This piece carries a rear swivel castor under the welded steel chassis of a warehouse robot. The datum is the castor's swivel axis, with x to the rear and y outward.

- Castor: top plate 140 (x) × 110 (y) × 6 mm, four M10 screws on 105 × 80 mm, put in from below. Its mounting face is 165 mm above the floor.
- Chassis: a 5 mm lengthwise plate has its face at y = -113.5 and ends at x = +68. A 5 mm cross plate has its face at x = -109.5. Both are mild steel, run above and below the piece, and may be slotted.
- Room: to x = +90 and y = +80.
- Load: 7.6 kN upward, up to 35 mm off the axis in any direction.
- Dry indoor use.
- 600 a year.

The castor hangs out from a corner between two plates, so the pad is a thick shelf welded along two edges. If the lengthwise plate held it alone, the moment would be 7.6 kN × (113.5 + 35) mm = 1.13 kN m. It grips the pad over 165.5 mm, where 15 mm plate then sees 182 MPa. In 12 mm it would be 284 MPa, over the yield of S235. The cross plate takes part of this.

Laser-cut S235 welds readily to the chassis. The thickness also gives the M10 screws 14 mm of thread after the castor's 6 mm plate, so no nuts are needed above.

The pad is 183.5 × 173.5 mm and ends 4 to 5 mm outside the castor's plate. A 40 mm tab enters a slot in the cross plate and sets the height for welding. The inner corner is cut off by 12 mm to clear the weld bead between the two plates, and the free corner is rounded to 15 mm.

The model, in build123d:

```python
"""Castor pad. For a rear castor; its origin is the swivel axis, and its tab goes into the bulkhead."""

from build123d import *

LENGTH = 1380
WIDTH = 900
WEB_T = 5
SPINE_Y = 200
BULKHEAD_X = 410
SPINE_OUT = SPINE_Y + WEB_T / 2
TAB_L = 40
TAB_H = 3.5
BAY_R = 15
CASTOR_X = 522
CASTOR_Y = 316
CASTOR_HOLES = (105, 80)
PAD_T, PAD_X, PAD_Y = 15, 596, 376
BOTH = (-1, 1)


def corners(x, y):
    return [(a * x, b * y) for a in BOTH for b in BOTH]


def holes(points, diameter):
    with Locations(*points):
        Hole(diameter / 2)


CASTOR_SCREWS = corners(CASTOR_HOLES[0] / 2, CASTOR_HOLES[1] / 2)

x0, y0 = BULKHEAD_X + WEB_T / 2 - CASTOR_X, SPINE_OUT - CASTOR_Y
with BuildPart() as pad:
    with BuildSketch() as outline:
        with Locations((x0, y0)):
            Rectangle(PAD_X - CASTOR_X - x0, PAD_Y - CASTOR_Y - y0, align=Align.MIN)
        fillet(outline.vertices().sort_by_distance((LENGTH, WIDTH))[0], BAY_R)
        chamfer(outline.vertices().sort_by_distance((x0, y0))[0], 12)  # clears the bead in the corner
        with Locations((x0, 0)):
            Rectangle(2 * TAB_H, TAB_L)
    extrude(amount=PAD_T / 2, both=True)
    holes(CASTOR_SCREWS, 10)

result = pad.part
```
